At each end of a small toothed pulley a rim keeps the belt from running off sideways. The pulley's teeth are 30.6 mm across, the belt's back runs at about 33.6 mm, and the rim sits against the ends of the teeth on a turned seat 28.0 across and 1.5 long, where a lip of the pulley is rolled over it. A belt that wanders must be led back without its edge being cut; the drive works in damp workshop air, and the pulley with its rims has to pass through a 70 mm hole. With two to a pulley, 20,000 a year are wanted.

A thin ring with a slight cone is press work: blanked, flared and pierced from 1.5 mm DC01, tumbled to take off the burr that would cut the belt, then zinc plated against damp.

The thickness fills the 1.5 mm seat, so the rolled lip clamps the rim against the teeth. The 28.05 bore slides on with 0.05 mm of play.

The rim is flat out to 31.5 mm, just past the tooth tips, so it bears squarely on their ends. From there it leans away from the belt by 8°, and a wandering edge meets a slope and not a corner. At 36.5 mm outside it stands about 1.4 mm above the belt's back, so the belt cannot climb over easily.

The model, in build123d:

```python
"""Pulley flange."""

import math
from build123d import *

RIM_D, RIM_T, RIM_SEAT_D, RIM_FLAT_D, RIM_FLARE = 36.5, 1.5, 28, 31.5, 8
RIM_PLAY = 0.05
RIM_BORE = RIM_SEAT_D + RIM_PLAY


def tan(degrees):
    return math.tan(math.radians(degrees))


def profile(*points, plane=Plane.XZ):
    """A closed outline to revolve or extrude."""
    with BuildSketch(plane) as sketch:
        with BuildLine():
            Polyline(*points, close=True)
        make_face()
    return sketch.sketch


def rim_outline(inner, outer):
    """The flange's face toward the belt, and its back, from radius to radius."""
    flat, lean = RIM_FLAT_D / 2, tan(RIM_FLARE)
    knee, rise = flat - RIM_T * tan(RIM_FLARE / 2), RIM_T / math.cos(math.radians(RIM_FLARE))
    return [(inner, 0), (flat, 0), (outer, (outer - flat) * lean)], [(inner, RIM_T), (knee, RIM_T), (outer, (outer - flat) * lean + rise)]


face, back = rim_outline(RIM_BORE / 2, RIM_D / 2)
with BuildPart() as rim:
    revolve(profile(*face, *reversed(back)), Axis.Z)

result = rim.part
```
